We need a bare right foot for a patient simulator, soft to the touch and 230 to 290 mm long. Take the ankle axis as datum, in mm.

The sole lies 75 below. The shin ends in a ball of 35 radius round the ankle, and the foot tilts from −20 to 35°. Inside sits a steel plate, 12 thick, from 27 to 68 below the axis and up to 64 long from front to back. A hinge fork on it is 32 long from front to back, reaches 66 below the axis and is 23.5 wide over its rivets. The foot is glued to this steel.

Two pulse pads lie on the instep, centred 33 below and 78 ahead, 13 to each side, leaning 20° forward and 9° toward their own side. Each is a 44.5 × 18.5 plug, 10 deep, under a 49 × 23 rim 1.5 thick, and must lie flush. The pulse unit in it reaches 13.5 below the rim. A 1.6 lead reaches each pad from the ankle.

Learners lift the leg by the heel. Yearly need: 200.

Skinned foam is soft and light, and its closed skin can be wiped. Its mould has two halves and two slides. The foot is 258 mm long from heel to big toe.

A spherical socket of 38 mm radius receives the shin's ball with 3 mm all round, so the foot can tilt without pinching. Below it, a 12 mm slot takes the steel plate, and gives the glue its faces in front of and behind the fork. A wider slot of 24.5 mm surrounds the fork, half a millimetre clear of the rivet heads on each side.

Each pad has a pocket of 44 × 18 mm. That is smaller than the plug, so the foam grips it. A recess of 50 × 24 mm seats the rim, and the pocket goes 14.5 mm below it, which leaves 1 mm under the pulse unit.

A natural instep is hollow along its length and the recess is flat, so the recess would run out to almost nothing halfway along the pad, and the 1.5 mm rim would stand about 1.5 mm proud there. A deeper recess would sink the pad's ends instead. So the instep is flat for 2 mm round each recess, 1.5 mm above its floor, and the rim lies flush. The flat stands up to about 3 mm above the natural instep at its sides and lies up to about 2 mm below it at its ends, and its edges slope into it. Between the two recesses there is room only for a lip of foam, 0.7 mm thick at its thinnest. If it tears, the rims still lie on their floors.

Two 7 mm bores run from the ankle socket to the pads. They slant across the mould's opening, so they are drilled afterwards.

The part in FreeCAD (millimetres):

```python
"""Right foot. The origin lies on the ankle's axis: x points up the shin, y to the foot's outer side, z to the toes."""

import math
import FreeCAD as App
import Part
from FreeCAD import Vector

X = Vector(1, 0, 0)
Z = Vector(0, 0, 1)
FAR = 1200  # beyond any piece
SOLE = 75
FLANGE = 2
PLAY = 0.1
TONGUE = 7.4
CHEEK = 3
CHEEK_R = 16
FORK = TONGUE + 2 * FLANGE + PLAY  # the bolt draws the cheeks in by this play
BONE_STOCK = {TONGUE: 8, FORK: 12}  # the plates whose seats are ground to these sizes
FOOT = ((-SOLE, -40, 40, -54, 158, 2.8), (-65, -46, 46, -62, 168, 2.8), (-54, -45, 45, -61, 152, 2.6), (-41, -42, 42, -58, 108, 2.4),
        (-26, -40, 40, -52, 64, 2.2), (-13, -38, 38, -44, 43, 2))
FOOT_COUNT, FOOT_STEP = 36, 4
TOES = ((-29, 196, 12), (-8, 192, 8.5), (9, 185, 8), (24.5, 175, 7.2), (38.5, 162, 6.5))  # across the right foot, tip, radius
TOE_X, ANKLE_SOCKET = -64.5, 38
FOOT_BORE, FOOT_BORES = 7, [((-18, y, 4), (-42, y, 66)) for y in (-13, 13)]  # for the leads, from the ankle to the pulse pads
PAD = (44, 18, 10)
PAD_TOP = 1.5  # thickness of the pad's rim
RIM = 2.5
PULSE = (20, 13, 14)


def frame(at, z, x=X):
    """A place whose z axis points along z and whose x axis is the nearest to x."""
    return App.Placement(Vector(*at), App.Rotation(x, Vector(), Vector(*z), "ZXY"))


def polar(r, degrees):
    return r * math.cos(math.radians(degrees)), r * math.sin(math.radians(degrees))


def box(x, y, z):
    (x0, x1), (y0, y1), (z0, z1) = sorted(x), sorted(y), sorted(z)
    return Part.makeBox(x1 - x0, y1 - y0, z1 - z0, Vector(x0, y0, z0))


def both(half):
    return -half, half


def stadium(length, width, z=0):
    a, r = (length - width) / 2, width / 2
    return Part.Wire([
        Part.LineSegment(Vector(-a, -r, z), Vector(a, -r, z)).toShape(),
        Part.Arc(Vector(a, -r, z), Vector(a + r, 0, z), Vector(a, r, z)).toShape(),
        Part.LineSegment(Vector(a, r, z), Vector(-a, r, z)).toShape(),
        Part.Arc(Vector(-a, r, z), Vector(-a - r, 0, z), Vector(-a, -r, z)).toShape(),
    ])


def blend(rows, x):
    """The row at x, on curves that pass through the given rows and never overshoot them."""
    k = min(max(sum(r[0] <= x for r in rows) - 1, 0), len(rows) - 2)

    def rate(j, i):
        near = rows[max(j - 1, 0):j + 2]
        p, q = [(b[i] - a[i]) / (b[0] - a[0]) for a, b in (near[:2], near[-2:])]
        return 2 * p * q / (p + q) if p * q > 0 else 0

    h = rows[k + 1][0] - rows[k][0]
    t = (x - rows[k][0]) / h
    return [(1 + 2 * t) * (1 - t) ** 2 * rows[k][i] + t * (1 - t) ** 2 * h * rate(k, i) + t * t * (3 - 2 * t) * rows[k + 1][i] + t * t * (t - 1) * h * rate(k + 1, i)
            for i in range(1, len(rows[0]))]


def section(rows, x, angles):
    """Points of a form's surface at x, at degrees round from its front toward +y."""
    y0, y1, z0, z1, n = blend(rows, x)
    points = []
    for c, s in (polar(1, a) for a in angles):
        r = 1 / (abs(s) ** n + abs(c) ** n) ** (1 / n)
        points.append(Vector(x, (y0 + y1 + (y1 - y0) * r * s) / 2, (z0 + z1 + (z1 - z0) * r * c) / 2))
    return points


def hull(rows, points, step, relief):
    """The solid of a form, lofted through even sections; relief displaces its surface."""
    first, last = rows[0][0], rows[-1][0]
    fine = [first + (last - first) * (1 - math.cos(math.pi * k / 200)) / 2 for k in range(201)]
    rims = [section(rows, x, (0, 90, 180, 270)) for x in fine]
    run = [0]
    for a, b in zip(rims, rims[1:]):
        run.append(run[-1] + sum((p - q).Length for p, q in zip(a, b)) / 4)
    count = round(run[-1] / step)
    stations = [first]
    for k in range(1, count):
        s = run[-1] * k / count
        i = sum(r <= s for r in run) - 1
        stations.append(fine[i] + (fine[i + 1] - fine[i]) * (s - run[i]) / (run[i + 1] - run[i]))
    stations.append(last)
    angles = [360 * k / points - 180 for k in range(points)]
    wires = []
    for x in stations:
        curve = Part.BSplineCurve()
        curve.interpolate(Points=[relief(p) for p in section(rows, x, angles)], PeriodicFlag=True,
                          Parameters=[float(k) for k in range(points + 1)])
        wires.append(Part.Wire([curve.toShape()]))
    return Part.makeLoft(wires, True, False, False, 8)


def pad_recess(out=0, z=0):
    """The outline of the recess for a pad's rim, or one that runs so far outside it."""
    return stadium(*(size + 2 * RIM + 1 + 2 * out for size in PAD[:2]), z)


def foot_relief(p):
    """Narrows the right foot at its heel, and draws its outer edge back."""
    low, ahead = min(max((-9 - p.x) / 40, 0), 1), min(max(p.z / 130, 0), 1)
    return Vector(p.x, p.y * (1 + low * (0.34 * ahead - 0.16)), p.z - 0.3 * p.y * ahead ** 2)


def foot_pads():
    return [frame((-33, y, 78), (1, y / 80, 0.36), Z) for y in both(13)]


def toe(y, tip, r):
    """A round bar along z with rounded ends."""
    back, bend = tip - 75, r - 1
    d = polar(bend, 45)[0]
    a = Vector(TOE_X, y, back)
    b = Vector(TOE_X + 1, y, back)
    c = Vector(TOE_X + r, y, back + bend)
    e = Vector(TOE_X + r, y, tip - bend)
    f = Vector(TOE_X + 1, y, tip)
    g = Vector(TOE_X, y, tip)
    profile = Part.Wire([
        Part.LineSegment(a, b).toShape(),
        Part.Arc(b, Vector(TOE_X + 1 + d, y, back + bend - d), c).toShape(),
        Part.LineSegment(c, e).toShape(),
        Part.Arc(f, Vector(TOE_X + 1 + d, y, tip - bend + d), e).toShape(),
        Part.LineSegment(f, g).toShape(),
        Part.LineSegment(g, a).toShape(),
    ])
    return Part.Face(profile).revolve(Vector(TOE_X, y, 0), Z, 360)


def right_foot_solid():
    part = hull(FOOT, FOOT_COUNT, FOOT_STEP, foot_relief)
    for y, tip, r in TOES:
        part = part.fuse(toe(y, tip, r))
    part = part.removeSplitter()
    return part.cut(box((-FAR, -SOLE + 0.5), both(FAR), both(FAR)))


def right_foot_moulding():
    part = right_foot_solid()
    level = PAD_TOP - 0.5  # of the flat round each pad, flush with its rim
    # fills the hollow, then levels it: out from the recess, up from the flat
    fill = Part.makeLoft([pad_recess(out, level + up) for out, up in ((6, -6), (1, 1.5))], True, True)
    room = Part.makeLoft([pad_recess(out, level + up) for out, up in ((3, 0), (8, 7))], True, True)
    for place in foot_pads():
        part = part.fuse(fill.transformed(place.toMatrix())).removeSplitter()
    for place in foot_pads():
        part = part.cut(room.transformed(place.toMatrix()))
    part = part.cut(Part.makeSphere(ANKLE_SOCKET))
    part = part.cut(box((0, -68), both(BONE_STOCK[FORK] / 2), both(32)))
    part = part.cut(box((0, -67), both(FORK / 2 + CHEEK + 3.5), both(CHEEK_R + 0.5)))
    window = Part.Face(stadium(*PAD[:2], -PULSE[2] - 1)).extrude(Vector(0, 0, 25))
    seat = Part.Face(pad_recess(0, -0.5)).extrude(Vector(0, 0, 10))  # seats the pad's rim
    for place in foot_pads():
        part = part.cut(window.transformed(place.toMatrix()))
        part = part.cut(seat.transformed(place.toMatrix()))
    return part


part = right_foot_moulding()
for start, end in FOOT_BORES:
    depth = math.dist(start, end)
    bore = Part.makeCylinder(FOOT_BORE / 2, depth)
    bore = bore.fuse(Part.makeCone(FOOT_BORE / 2, 0.1, 0.3 * FOOT_BORE, Vector(0, 0, depth)))
    part = part.cut(bore.transformed(frame(start, Vector(*end) - Vector(*start)).toMatrix()))

result = part.removeSplitter()
Part.show(result)
```
